Two equal parts under a cleaning robot's chassis, one at each side, carry its front castors and the links of both lifting tools. Design this part. Positions are from the wheel axle (ahead or behind) and below the chassis plate's underside:

- Link pivots, M8 shoulder screws: 55 ahead and 45 behind, each at 38 and 88 below.
- Castor seat: 74 to 134 ahead, its top 178 below. The castor swivels 104 ahead, 13 inward of the part's middle plane.
- Axle bar, 30 mm, crossing at 85 ahead, 128 below; moves 3 up and 4 down.
- Gear motor, 96 mm across, on the axle, 156 below; rises 6.
- Actuator's 10 mm cross shaft: 10 ahead, 32 below.
- Spring post M6: 92 ahead, 18 below.
- Hose and cable passage of 30 mm: 2 ahead, 60 below.
- Chassis plate: 10 mm thick, with 13 mm holes for tenons 110 ahead and 40 behind.

Castor load per part: 400 N up, and 300 N rearward at the wheel's centre, 53 below the seat's top. Swivelling moves the contact by 15 mm. Wet. 600 a year.

Everything on the list but the castor's swivel, 13 mm inward, lies in one upright plane, so a single 8 mm plate can hold it all. It is laser-cut S235, with two tenons that find holes in the chassis plate.

The moving axle shapes it. The lower edge runs 98 mm below the chassis and clears the gear motor by 10 mm at rest, about 4 at full bump. At the front a leg goes down to the castor seat and bends round the axle bar like a C, with 3 mm ahead of the bar and 11 mm below it, of which the droop uses 4.

That leaves a neck 31 mm wide, the weakest section. 400 N at 30 mm and 300 N at 133 mm bend it with 52 N m, or about 42 MPa with the direct load. Its inner corners are rounded by 12 mm. The castor stands 13 mm inward of the plate's middle and its contact swings 15 mm further, so 400 N at 28 mm also bend the neck sideways with 11 N m, or 34 MPa across its 8 mm. Both together come to at most 76 MPa, a third of S235's yield of 235 MPa.

The pivots are threaded M8 after welding, in line through both plates, so that the links run parallel. The welded chassis is then painted against the wet, with the threads and the cross shaft's holes plugged, as paint could use up the shaft's 0.2 mm of play.

The model, in FreeCAD:

```python
"""Hanger. It arches over the gear motor, and reaches round the axle's bar to the front castors.

The plate is drawn lying flat: x runs rearward from the wheel axle, and y is the height above the floor, with the chassis plate's underside at 256.
"""

import FreeCAD as App
import Part
from FreeCAD import Vector
import math

PLATE_Z = 256
PLATE_T = 10
TENON = 10
AXLE_BAR_AT = (-85, 128)
AXLE_D = 30
CASTOR = (70, 25, 15, 22)
CASTOR_HALF = 30
FRONT_CASTOR_AT = (61, -104)
LINK_REACH = 150
STEEL_T = 8
HANGER_END, HANGER_Z, PIVOT_Z, DECK_PIVOT_Y, SQUEEGEE_PIVOT_Y = 63, 158, (168, 218), -55, 45
HANGER_WAY, HANGER_WAY_D = (-2, 196), 30
PIN_D = 10
TOWER_Y = DECK_PIVOT_Y - LINK_REACH
BALANCE_POSTS = [(-92, 238), (TOWER_Y + 7, 125)]
SQUEEGEE_EYE = (-10, 224)


def outline(points, radii):
    """A flat face through corners, rounded by one radius for each corner."""
    corners = [Vector(x, y, 0) for x, y in points]
    bends = []  # start, middle and end of each corner's arc
    for i, (corner, radius) in enumerate(zip(corners, radii)):
        if radius == 0:
            bends.append((corner, None, corner))
            continue
        back = (corners[i - 1] - corner).normalize()
        ahead = (corners[(i + 1) % len(corners)] - corner).normalize()
        half = back.getAngle(ahead) / 2
        start = corner + back * (radius / math.tan(half))
        middle = corner + (back + ahead).normalize() * (radius / math.sin(half) - radius)
        end = corner + ahead * (radius / math.tan(half))
        bends.append((start, middle, end))
    edges = []
    for (start, middle, end), following in zip(bends, bends[1:] + bends[:1]):
        if middle is not None:
            edges.append(Part.Arc(start, middle, end).toShape())
        edges.append(Part.LineSegment(end, following[0]).toShape())
    return Part.Face(Part.Wire(edges))


def plate(face, t, holes=()):
    """holes: (diameter, centres); a hole of a screw's own size is tapped."""
    piece = face.extrude(Vector(0, 0, t))
    for d, centres in holes:
        for x, y in centres:
            piece = piece.cut(Part.makeCylinder(d / 2, t + 2, Vector(x, y, -1)))
    return piece


TENONS = (-110, 40)  # y of each tenon


def tenoned(piece, t, z=PLATE_Z):
    """An upright plate with the tenons whose corners centre it in the base plate's holes; they end 1 short, for a plug weld."""
    reach = PLATE_T - 1
    tenons = [Part.makeBox(TENON, 2 * reach, t, Vector(y - TENON / 2, z - reach, 0)) for y in TENONS]
    return piece.multiFuse(tenons).removeSplitter()


HANGER_PIVOTS = [(y, z) for y in (DECK_PIVOT_Y, SQUEEGEE_PIVOT_Y) for z in PIVOT_Z]

front, rear, foot = FRONT_CASTOR_AT[1] - CASTOR_HALF, FRONT_CASTOR_AT[1] + CASTOR_HALF, CASTOR[0] + STEEL_T
throat, jaw = (v - AXLE_D / 2 - room for v, room in zip(AXLE_BAR_AT, (3, 7)))
face = outline([(front, foot), (rear, foot), (rear, jaw - 8), (throat, jaw), (throat, HANGER_Z), (HANGER_END, HANGER_Z), (HANGER_END, PLATE_Z), (front, PLATE_Z)], [0, 0, 6, 12, 12, 10, 0, 0])

hanger = plate(face, STEEL_T, [(8, HANGER_PIVOTS), (6, BALANCE_POSTS[:1]), (PIN_D + 0.2, [SQUEEGEE_EYE]), (HANGER_WAY_D, [HANGER_WAY])])
result = tenoned(hanger, STEEL_T)
Part.show(result)
```
